A motor control board sits inside the hollow beam of a medical stand. Service staff must be able to take it out from behind, quickly and without touching the drive next to it. This part closes the opening and holds the board.

From the opening's centre:

- Opening: 120 mm wide, 88 mm high, in an aluminium plate 5 mm thick.
- Threads in that plate: four M4 at ±69 mm across, ±40 mm up.
- A row of other screw heads starts 54 mm above the centre.
- Board: 110 × 80 mm, about 100 g, with 3.2 mm holes at ±50 and ±35 mm. It needs at least 10 mm of air behind it and must clear the opening's edge.
- The beam swings and travels by truck: vibration. Outside it is wiped with disinfectant.
- Number a year: 200.

If the board stands on its own cover, four screws release both, so the lid is also the board's carrier.

It is a flat 2 mm sheet of 5052 aluminium, laser-cut. The board weighs only 100 g, and the sheet is thick enough to hold self-clinching standoffs. These sit in four 4.2 mm holes at ±50 and ±35 mm. Standoffs 14 mm long, flush with the outside, leave 12 mm of air behind the board. No loose nuts can fall into the beam, and the board passes the opening with 5 and 4 mm a side.

The outline is 152 × 104 mm. It laps the opening by 16 mm at the ends, where the four 4.5 mm screw holes need the room, and by 8 mm above and below. Its upper edge at 52 mm stays clear of the neighbouring screw heads. The corners have an 8 mm radius for hands and cloths.

The part in FreeCAD (millimetres):

```python
"""Board lid. The axis board stands on it, and comes out with it."""

import FreeCAD as App
import Part
from FreeCAD import Vector

CLEAR = {3: 3.4, 4: 4.5, 5: 5.5, 6: 6.6, 8: 9, 10: 11, 12: 13.5}
BOARD_HOLES = [(x, y) for x in (-50, 50) for y in (-35, 35)]
STANDOFF_D = 4.2
ARM_LID_T = 2
BOARD_LID_SIZE = (152, 104)
BOARD_LID_HOLES = [(x, y) for x in (-69, 69) for y in (-40, 40)]


def holes(points, d, depth):
    """Drills for holes at the points, down from z = 0."""
    return [Part.makeCylinder(d / 2, depth, Vector(x, y, -depth)) for x, y in points]


length, width = BOARD_LID_SIZE
lid = Part.makeBox(length, width, ARM_LID_T, Vector(-length / 2, -width / 2, -ARM_LID_T))
corners = [e for e in lid.Edges if abs(e.CenterOfMass.z + ARM_LID_T / 2) < 1e-6]
lid = lid.makeFillet(8, corners)

lid = lid.cut(holes(BOARD_LID_HOLES, CLEAR[4], ARM_LID_T))
lid = lid.cut(holes(BOARD_HOLES, STANDOFF_D, ARM_LID_T))

result = lid
Part.show(result)
```
